A pool robot is lifted by a bar set in its front. This part forms the hand's room behind the bar and carries it. Datum: floor, midway between axles; x across, y rearward, z up, mm.

- Shell window: half width 68.5 at z 114, 98.5 at z 147.5, 105 at z 178, 108 at z 222. Stay inside the shell.
- Bar: z 146 to 180, back at y −167. Its end tongues, 16 high and 4.5 thick, lie behind y −176, with 3.5 mm screws at x ±112, z 162.
- Room for a gloved hand: 35 behind the bar.
- Seat: a hood at z 93, screws from below at (±50, −140) and (±50, −178).
- Body wall behind, at y −120.
- The lid's hook, 24 wide, catches behind a face at y −137, between z 206 and 215, and lets go at about 35 N.
- Load on the bar: 160 N, up or forward.
- Sun and chlorinated water; 30,000 a year.

The part is seen through the window and stands in the sun, so it is ASA, injection moulded with a 2.6 mm wall. The hollow opens forward and widens that way, so its core leaves through the front. Its back lies at y −126, which gives the hand 41 mm behind the bar.

A forward pull is the worst load on the seat. It acts 69 mm above the hood, and the screw rows are 38 mm apart: 160 × 69 / 38 / 2 = 145 N on each rear screw. Four bosses 21 mm tall take the screws, and a slide from below forms them.

The bar's tongues pass through notches in the side walls and bear on two bosses, each tied to the wall by two ribs.

Above the hand's room the back wall steps forward to y −137. A slot there, 40 wide and 9 high, takes the lid's hook, and a cross rail on top stiffens the edge.

The part in CadQuery (millimetres):

```python
"""Handle recess."""

import math
import cadquery as cq

DRAFT, DEEP_DRAFT = 0.6, 1  # on ribs and bosses; on deep walls
WALL = 3  # thickness of the hood under the seat
PILOT = {2.9: 2.3, 3.5: 2.8, 4.2: 3.3}  # holes for thread-forming screws
BOSS = {2.9: 6.4, 3.5: 7.6, 4.2: 8.4}
SHELL_WALL = 2.8
STATIONS = [
    ((84, 197, 120), (78, 188, 197), (76, 186, 225), (72, 179, 249.5), (64, 167, 259.5)),
    ((128, 195, 123), (113, 186, 197), (110, 184, 225), (101, 177, 249.5), (86, 165, 259.5)),
    ((155, 182, 136), (134, 175, 197), (130, 173, 225), (116, 168, 249.5), (96, 159, 259)),
    ((165, 152, 143), (142, 149, 196), (138, 148, 224), (122, 146, 248.5), (100, 142, 258.5)),
    ((170, 70, 147), (146, 70, 192.5), (142, 70, 220), (126.5, 70, 245), (104, 70, 254.5)),
    ((170, -15, 147), (148, -15, 188), (145, -15, 216), (130, -15, 241), (107.5, -15, 250)),
    ((168, -88, 147), (149, -86, 184), (147, -82, 212.5), (131.5, -80, 237.5), (109.5, -80, 245.5)),
    ((163, -128, 145), (149, -124, 181), (147.5, -116, 209), (131.5, -112, 234), (110, -112, 242)),
    ((157, -152, 141), (148, -146, 176), (147, -138, 200), (130, -137, 226.5), (110, -139, 233.5)),
    ((152.5, -168, 135), (146.5, -161, 167), (146, -156, 184), (126, -157, 215), (110, -159, 221)),
    ((149, -180, 128), (145, -172, 152), (143.5, -171, 161), (121, -177, 191), (108.5, -175, 198)),
    ((143, -191, 116), (137, -188, 134), (133, -187, 143), (116, -189, 167), (105.5, -186, 171)),
    ((130, -199, 102), (125, -197, 116), (121, -196.5, 124), (109, -195, 143), (100, -191, 147)),
    ((104, -202, 96), (100, -200.5, 105), (97, -199.5, 111), (91, -198, 124), (85, -193, 128.5)),
    ((76, -203, 95), (74, -201.7, 99), (73, -200.7, 102), (71, -199, 107.5), (69.5, -194, 112.5)),
]
CROWN = [0, 0.3, 1, 2, 3.5, 3.5, 3, 2, 1, 0.3, 0, 0, 0, 0, 0]  # rise of the lid's middle at each station
WINDOW = [(68.5, 114), (98.5, 147.5), (105, 178), (108.3, 222), (108.7, 270)]  # x, z
WINDOW_R = (10, 24)  # its two lower corners
RECESS_WALL, RECESS_BACK_Y, RAIL_Y, RAIL_Z, SLOT_HALF, SLOT_Z = 2.6, -126, -137, 221, 20, (206, 215)
RECESS_SCREWS = [(s * 50, y) for s in (1, -1) for y in (-140, -178)]
HANDLE_SPLIT_Y = -176
HANDLE_SCREW_X, HANDLE_SCREW_Z, TONGUE_HALF, TONGUE = 112, 162, 8, 4.5
BODY_Y = (-120.7, 178)
SPLIT_Z = 90
TOWER_X = 107


def lean(height, draft=DRAFT):
    return abs(height) * math.tan(math.radians(draft))


def mirrored(half):
    return [*half, *((-u, *rest) for u, *rest in reversed(half))]


def cone(d, start, end, at=(0, 0), draft=DRAFT, plane="XY"):
    """A boss or hole along the plane's normal, d across at start and narrowing toward end."""
    base = cq.Plane.named(plane)
    return cq.Solid.makeCone(
        d / 2,
        d / 2 - lean(end - start, draft),
        abs(end - start),
        base.toWorldCoords((*at, start)),
        base.zDir * math.copysign(1, end - start),
    )


def block(u0, u1, v0, v1, start, end, draft=DRAFT, plane="XY"):
    """A rectangle at start, narrowing toward end."""
    width, height, less = abs(u1 - u0), abs(v1 - v0), lean(end - start, draft)
    return (
        cq.Workplane(plane)
        .workplane(offset=start)
        .center((u0 + u1) / 2, (v0 + v1) / 2)
        .rect(width, height)
        .workplane(offset=end - start)
        .rect(width - 2 * less, height - 2 * less)
        .loft(ruled=True)
    )


def outline(points):
    """A polygon; a third number rounds that corner."""
    corners = [tuple(p[:2]) for p in points]
    sketch = cq.Sketch().polygon([*corners, corners[0]])
    for p in points:
        if p[2:]:
            sketch = sketch.vertices(cq.selectors.NearestToPointSelector((p[0], p[1], 0))).fillet(p[2]).reset()
    return sketch


def prism(points, start, end, plane="XY"):
    return cq.Workplane(plane).workplane(offset=start).placeSketch(outline(points)).extrude(end - start)


def hull(inset=0):
    """The closed outer body of shell and lid, or the body that lies inset within it."""
    rows = [[cq.Vector(*p) for p in station] for station in STATIONS]
    steps = [0.0]
    for a, b in zip(rows, rows[1:]):
        steps.append(steps[-1] + sum((q - p).Length for p, q in zip(a, b)) / len(a))

    def curve(points, level):
        last = cq.Vector(-1, 0, 0) if level < 3 else (points[-1] - points[-2]).normalized()
        first = cq.Vector(1, -0.03 * (level == 4), 0)
        return cq.Edge.makeSpline(points, tangents=[first, last], parameters=steps, scale=False)

    guides = [curve([row[k] for row in rows], k) for k in range(5)]
    levels, crest = [[] for _ in range(6)], []
    for i, row in enumerate(rows):
        tangents = [g.tangentAt(steps[i], mode="parameter") for g in guides]
        along = tangents if 0 < i < len(rows) - 1 else [cq.Vector(-1 if i else 1, 0, 0)] * 5
        slope = tangents[4]
        top = cq.Vector(0, slope.z, -slope.y).normalized()
        moved = []
        for k, point in enumerate(row):
            normals = [(row[j + 1] - row[j]).cross(along[k]).normalized() for j in (k - 1, k) if 0 <= j < 4] + [top] * (k == 4)
            a, b = normals[0], normals[-1]
            moved.append(point - (a + b) * (inset / (1 + a.dot(b))))
        moved[0] = moved[0] + (moved[0] - moved[1]).normalized() * 8
        for level, point in zip(levels, [cq.Vector(moved[0].x, moved[0].y, 70 - inset), *moved]):
            level.append(point)
        crest.append(cq.Vector(0, moved[4].y, moved[4].z + CROWN[i]))

    left = [curve(points, max(k - 1, 0)) for k, points in enumerate(levels)]
    right = [edge.mirror("YZ") for edge in left]
    rings = [
        [a, cq.Edge.makeLine(a.endPoint(), b.endPoint()), b, cq.Edge.makeLine(a.startPoint(), b.startPoint())]
        for a, b in zip(left, right)
    ]
    faces = [cq.Face.makeRuledSurface(a, b) for low, high in zip(rings, rings[1:]) for a, b in zip(low, high)]
    ends = [cq.Vector(0, t.y, t.z) for t in (left[-1].tangentAt(0), left[-1].tangentAt(1))]
    ridge = cq.Edge.makeSpline(crest, tangents=ends, parameters=steps, scale=False)
    roof = cq.Solid.makeLoft([cq.Wire.assembleEdges([e]) for e in (left[-1], ridge, right[-1])]).Faces()
    floor = cq.Face.makeFromWires(cq.Wire.assembleEdges(rings[0]))
    return cq.Solid.makeSolid(cq.Shell.makeShell([*faces, *roof, floor])).fix()


def recess_room(grow=0):
    """The hollow behind the handle, or a body grown round it."""
    front, back = 205, -RECESS_BACK_Y - 6
    sections = []
    for level in (front, back):
        out = grow - lean(level - 195, DEEP_DRAFT) * (1 if level < 195 else -1)
        (x0, z0), (x1, z1), (x2, z2), (x3, z3), top = WINDOW
        half = [(x0 + 0.42 * out, z0 - out, WINDOW_R[0] + out), (x1 + 0.88 * out, z1 - 0.53 * out, WINDOW_R[1] + out),
                (x2 + out, z2 - 0.15 * out), (x3 + out, z3), (top[0] + out, top[1])]
        sections.append(outline(mirrored(half)).moved(cq.Location(cq.Vector(0, 0, level))))
    rear = [(-210, 100), (RECESS_BACK_Y + grow, 100), (RECESS_BACK_Y + grow, 184 + 0.3 * grow), (RAIL_Y + grow, 202 + 0.3 * grow),
            (RAIL_Y + grow, 280), (-210, 280)]
    corner = [(WINDOW[2][0] - 20 + 0.4 * grow, RECESS_BACK_Y + grow + 0.1, 14 + grow), (WINDOW[3][0] + 6 + grow, RECESS_BACK_Y - 29 + 0.4 * grow),
              (150, -210)]
    return (
        cq.Workplane("XZ")
        .placeSketch(*sections)
        .loft(ruled=True)
        .intersect(prism(rear, -150, 150, "YZ"))
        .intersect(prism(mirrored(corner), 100, 280))
    )


def handle_notch():
    """Lets the handle's tongues through the side walls."""
    return block(-130, 130, HANDLE_SCREW_Z - TONGUE_HALF - 0.3, HANDLE_SCREW_Z + TONGUE_HALF + 0.3, -HANDLE_SPLIT_Y - TONGUE, 210, -DRAFT, "XZ")


def make_handle_recess():
    boss_y = HANDLE_SPLIT_Y + TONGUE
    recess = recess_room(RECESS_WALL)
    recess = recess.union(block(-TOWER_X, TOWER_X, RAIL_Z - RECESS_WALL, RAIL_Z + 5, 11 - RAIL_Y, -BODY_Y[0] - 0.5, DRAFT, "XZ"))  # cross rail
    for at in RECESS_SCREWS:
        recess = recess.union(cone(BOSS[3.5], SPLIT_Z + WALL, WINDOW[0][1], at, -DRAFT))
    for s in (1, -1):
        recess = recess.union(cone(BOSS[3.5] + 0.4, -boss_y, -boss_y - 14, (s * HANDLE_SCREW_X, HANDLE_SCREW_Z), DRAFT, "XZ"))
        for z in (HANDLE_SCREW_Z - 2.7, HANDLE_SCREW_Z + 2.7):
            recess = recess.union(block(s * (WINDOW[1][0] + 1), s * HANDLE_SCREW_X, z - 1.1, z + 1.1, -boss_y, -boss_y - 14, DRAFT, "XZ"))
    slot = (
        cq.Workplane("XY")
        .box(2 * SLOT_HALF, RECESS_WALL + 2, SLOT_Z[1] - SLOT_Z[0], centered=(True, False, False))
        .translate((0, RAIL_Y - 1, SLOT_Z[0]))
    )
    recess = (
        recess.cut(recess_room())
        .intersect(hull(SHELL_WALL + 0.3))
        .cut(prism([(-210, RAIL_Z - 1.2), (RAIL_Y, RAIL_Z), (-110, RAIL_Z - 0.4), (-110, 300), (-210, 300)], -150, 150, "YZ"))
        .cut(slot)
        .cut(handle_notch())
    )
    for at in RECESS_SCREWS:
        recess = recess.cut(cone(PILOT[3.5], SPLIT_Z + WALL, WINDOW[0][1] - 2, at))
    for s in (1, -1):
        recess = recess.cut(cone(PILOT[3.5], -boss_y, -boss_y - 14, (s * HANDLE_SCREW_X, HANDLE_SCREW_Z), DRAFT, "XZ"))
    return recess


result = make_handle_recess()
```
